In a delivery robot's rear bay, this piece keeps a 16 kg battery down on rough paths and carries the switchgear above it, while the battery, 210 mm wide with its top 181.5 mm above the floor, slides out rearward underneath. From the floor and the battery's middle line: M5 nuts wait in the floor at 131 mm each side; the tray in which the battery stands has walls 56 mm high, their outer faces at 107.5 mm each side; foam pads, 36 x 20 mm and 4.5 mm thick when squeezed, press on the battery at 90 mm each side; and a 208 mm long top-hat rail with 1.1 kg of gear faces rearward, its centre 244 mm up and its back 34 mm behind the floor nuts, with M4 screws at 92 mm each side. Allow 3 g upward on the battery, keep below 330 mm, and plan for one per robot, 100 a year.

The battery has to pass beneath without this piece being unscrewed, so this is a fixed bridge rather than a strap that opens. It is one piece of 2 mm S235, laser cut and folded, 60 mm wide. The legs' inner faces are 228 mm apart, 9 mm clear of the battery and 6.5 mm clear of its tray on each side, and the underside is at 186 mm, just the pads' fitted thickness above the battery.

At 3 g the battery lifts with 470 N, 235 N at each pad. The pads lie 25 mm from the legs, so the flat top alone sees 235 x 25/40 mm³ = 147 MPa, below the 235 at which it yields.

The rail needs an upright face, so the bridge's rear edge carries a flange 216 mm long, folded up to 262 mm. It also stiffens the span. Its two 5.4 mm holes take M4 clinch nuts, so the rail is screwed on from the rear; the feet have 5.5 mm holes.

The part in CadQuery (millimetres):

```python
"""Battery strap. A bridge that stays in place: the battery slides under its pads, and its upright flange carries the switchgear."""

import cadquery as cq

SIDES = (-1, 1)  # left, right
CLEAR = {3: 3.4, 4: 4.5, 5: 5.5, 6: 6.6, 8: 9, 10: 11}  # ISO 273 clearance holes
CLINCH_HOLE = {4: 5.4, 5: 6.4}
SKIN, THIN, PLATE = 2, 1.5, 3
FLOOR = 280
BATTERY = (290, 210, 180)
STRAP_X, STRAP_W, STRAP_SCREW_Y = 875, 60, 131
PAD_FITTED = 4.5
DIN_RAIL_X, DIN_RAIL_Z, DIN_RAIL_L, DIN_SCREW = STRAP_X + STRAP_W / 2 + 2 * SKIN, 527, 208, 92  # above the battery, facing rearward

leg, top, toe = BATTERY[1] / 2 + 11, BATTERY[2] + THIN + PAD_FITTED + SKIN, STRAP_SCREW_Y + 10
rail, half = DIN_RAIL_Z - FLOOR - PLATE, DIN_RAIL_L / 2 + 4
inside, outside = SKIN, 2 * SKIN  # bend radii

# One half of the bridge, from the middle of the top to the toe and back
strap = (
    cq.Workplane("YZ")
    .moveTo(0, top)
    .hLineTo(leg - outside)
    .tangentArcPoint((outside, -outside))
    .vLineTo(SKIN + inside)
    .tangentArcPoint((inside, -inside))
    .hLineTo(toe)
    .vLineTo(0)
    .hLineTo(leg + inside)
    .tangentArcPoint((-outside, outside))
    .vLineTo(top - outside)
    .tangentArcPoint((-inside, inside))
    .hLineTo(0)
    .close()
    .extrude(STRAP_W / 2, both=True)
    .mirror("XZ", union=True)
)

# Upright flange on the rear edge
flange = (
    cq.Workplane("XZ")
    .moveTo(STRAP_W / 2 - SKIN, top - SKIN)
    .hLineTo(STRAP_W / 2)
    .tangentArcPoint((outside, outside))
    .vLineTo(rail + 20 - SKIN)
    .hLineTo(STRAP_W / 2 + SKIN)
    .vLineTo(top + inside)
    .tangentArcPoint((-inside, -inside))
    .hLineTo(STRAP_W / 2 - SKIN)
    .close()
    .extrude(half, both=True)
)

strap_holes = (
    cq.Workplane("XY")
    .pushPoints([(0, side * STRAP_SCREW_Y) for side in SIDES])
    .circle(CLEAR[5] / 2)
    .extrude(SKIN)
)
din_holes = (
    cq.Workplane("YZ", origin=(DIN_RAIL_X - STRAP_X, 0, 0))
    .pushPoints([(side * DIN_SCREW, rail) for side in SIDES])
    .circle(CLINCH_HOLE[4] / 2)
    .extrude(-SKIN)
)

result = strap.union(flange).cut(strap_holes).cut(din_holes)
```
